Two of these fingers, 3,000 a year, clamp machined parts in an air gripper, each rocking through 16° on an 8 mm shaft in two bushes, 10 outside and 6 long. With the shaft as datum, the user's jaw bolts to a seat 11 thick and 15 (0, -0.1) wide that runs from 10 to 42 forward, with through M6 threads at 18 and 34; a lever 8 thick and 11 wide pushes on a 6 mm pin 22 behind. At the hardest lock the lever pushes outward with 2.95 kN against 1.55 kN at the tip, the grip depends on the finger's stiffness, and 22 is free between the side plates.

Stiffness and bending both call for steel. The weakest section is at the inner jaw thread, where 1.55 kN at 24 gives about 210 MPa. Unhardened C45 yields at 340 or more, and the bushes take the wear, so the finger needs no hardening.

It is milled from bar and plated with black zinc. A width of 14.95, the middle of the jaw tolerance, runs the whole length.

The hub is 15 deep, which leaves 2.5 above and below the bushes. Behind it the tail is forked 8.2 wide, so the lever pushes on the middle of the pin and doesn't twist the finger. Both cheeks grip the pin in pressed holes of 5.98.

A radius of 0.8 eases the step from seat to hub. Both bores and the fork are cut in one set-up, which keeps the pin parallel to the shaft.

The model, in CadQuery:

```python
"""Finger. The shaft lies on Z, the tip toward -x."""

import cadquery as cq

M6 = (6, 1)
MOUTH = 0.6  # countersink at a tapped hole, a side
LEAD = 0.3  # lead-in at seats, pins and spigots
SHAFT_D = 8
FINGER_W = 14.95  # the middle of the jaw seat's 15 (0, -0.1)
HUB_T, FINGER_TIP, FINGER_TAIL, TAIL_CHAMFER = 15, 42, 28, 3
JAW_L = 32
JAW_T = 11
JAW_HOLE = 8
JAW_PITCH = 16
TIP_CHAMFER, HUB_CHAMFER, JAW_ROOT_R = 0.8, 0.5, 0.8
FORK_W, FORK_ROOT = 8.2, 9
ARM = 22  # finger shaft to lever pin
PIN_HOLE = 5.98
FINGER_BUSH = (SHAFT_D, 10, 6)  # ISO 3547 wrapped bush: bore, outside, length
JAW_ROOT = JAW_L - FINGER_TIP
JAW_HOLES = [JAW_HOLE - FINGER_TIP + k * JAW_PITCH for k in range(2)]


def finger_outline():
    """Half of the finger seen along its shaft, from the tip to the tail."""
    jaw, hub, c = JAW_T / 2, HUB_T / 2, HUB_CHAMFER
    return [(-FINGER_TIP, jaw - TIP_CHAMFER), (TIP_CHAMFER - FINGER_TIP, jaw), (JAW_ROOT, jaw), (JAW_ROOT, hub - c), (JAW_ROOT + c, hub), (FINGER_TAIL - TAIL_CHAMFER, hub), (FINGER_TAIL, hub - TAIL_CHAMFER)]


half = finger_outline()
jaw_roots = cq.selectors.BoxSelector(
    (JAW_ROOT - 0.1, -JAW_T / 2 - 0.1, -1), (JAW_ROOT + 0.1, JAW_T / 2 + 0.1, 1)
)
finger = (
    cq.Workplane("XY")
    .polyline([(x, -y) for x, y in half] + half[::-1])
    .close()
    .extrude(FINGER_W / 2, both=True)
    .edges("|Z")
    .edges(jaw_roots)
    .fillet(JAW_ROOT_R)
    .faces("<X")
    .edges("|Y")
    .chamfer(TIP_CHAMFER)
)

fork = cq.Workplane("XY", origin=(FORK_ROOT, 0, 0)).box(FINGER_TAIL, HUB_T, FORK_W, centered=(False, True, True))
finger = finger.cut(fork)

for x, d in ((0, FINGER_BUSH[1]), (ARM, PIN_HOLE)):
    top = cq.Workplane("XY", origin=(x, 0, FINGER_W / 2))
    finger = finger.copyWorkplane(top).pushPoints([(0, 0)]).hole(d)
finger = (
    finger.faces("<Z or >Z")
    .edges("%CIRCLE")
    .filter(lambda e: e.radius() > 2 * JAW_ROOT_R)  # the bores, not the jaw root
    .chamfer(LEAD)
)

for side in (1, -1):
    seat = cq.Workplane(cq.Plane(origin=(0, side * JAW_T / 2, 0), xDir=(1, 0, 0), normal=(0, side, 0)))
    finger = (
        finger.copyWorkplane(seat)
        .pushPoints([(x, 0) for x in JAW_HOLES])
        .cskHole(M6[0], M6[0] + 2 * MOUTH, 90)
    )

result = finger
```
